- Seals the rear cover of a motor against water jets, IP66.
- The cover has a recess 1.5 mm deep, bounded by a metal lip that meets the motor's flat rear face.
- Recess outline: a square 115.2 mm across with sides bulged to a 277.6 mm radius and 4 mm corners.
- Inside the recess stands a round ring, 108 mm in diameter.
- Four M4 screws pass through at 66 × 100 mm. The cover bows slightly between them.
- The motor is open at the rear: its face is a rim 4.2 mm wide, with a round post 8.4 mm across at each screw. The cover's screw holes are 5 mm at the recess.
- It is renewed whenever the cover is opened; 5,000 a year, plus spares.

The lip stops the cover, so thickness alone sets the squeeze. I choose 2 mm nitrile sheet: in a 1.5 mm recess it is pressed by 25%, which leaves something for thin sheet and for the cover's bow. A 1.5 mm sheet would not be squeezed at all.

A flat shape needs only a steel-rule die, which is cheap enough for spares too. The outline stays 0.15 mm inside the recess, so it drops in without buckling. Rubber keeps its volume and has to go somewhere when pressed, so the hole is 110.2 mm and stands 1.1 mm clear of the ring.

The band is narrowest at the middle of each side, 2.35 mm. The screw holes are 4.5 mm and lie within the band, with about 1.7 mm of pressed rubber between them and the inside, so water that creeps along a screw is stopped there.

The model, in CadQuery:

```python
"""Rear gasket."""

import math
import cadquery as cq

MOTOR_HALF, MOTOR_ARC, MOTOR_CORNER = 60, 280, 6
SHIELD_L, SHIELD_DRAFT, SHIELD_BAND, SHIELD_BAND_DRAFT = 69, 0.6, 64.5, 9
SHIELD_RIM = 4.2
GASKET_T = 2
GASKET_LIP = 1
GASKET_BULGE = 0.7  # room for the squeezed rear gasket, toward the pilot ring
CASING_THREAD = 4
REAR_SCREW_PITCH = (66, 100)
CLEARANCE = {2.5: 2.9, 3: 3.4, 4: 4.5, 5: 5.5, 8: 9}


def tan(angle):
    return math.tan(math.radians(angle))


def motor_outline(inset=0.0):
    """The motor's section at the joint, or an outline parallel to it, with sharp corners."""
    half = MOTOR_HALF - inset
    radius = MOTOR_ARC - inset
    offset = MOTOR_ARC - MOTOR_HALF
    c = (math.sqrt(2 * radius**2 - offset**2) - offset) / 2  # where neighbouring arcs meet
    return (
        cq.Workplane("XY")
        .moveTo(c, -c)
        .threePointArc((half, 0), (c, c))
        .threePointArc((0, half), (-c, c))
        .threePointArc((-half, 0), (-c, -c))
        .threePointArc((0, -half), (c, -c))
        .close()
    )


SHIELD_END_INSET = SHIELD_BAND * tan(SHIELD_DRAFT) + (SHIELD_L - SHIELD_BAND) * tan(SHIELD_BAND_DRAFT)

gasket = (
    motor_outline(SHIELD_END_INSET + GASKET_LIP + 0.15)
    .extrude(GASKET_T)
    .edges("|Z")
    .fillet(MOTOR_CORNER - 2)
    .faces(">Z")
    .workplane(origin=(0, 0, 0))
    .hole(2 * (MOTOR_HALF - SHIELD_END_INSET - SHIELD_RIM + GASKET_BULGE))
    .rarray(*REAR_SCREW_PITCH, 2, 2)
    .hole(CLEARANCE[CASING_THREAD])
)

result = gasket
```
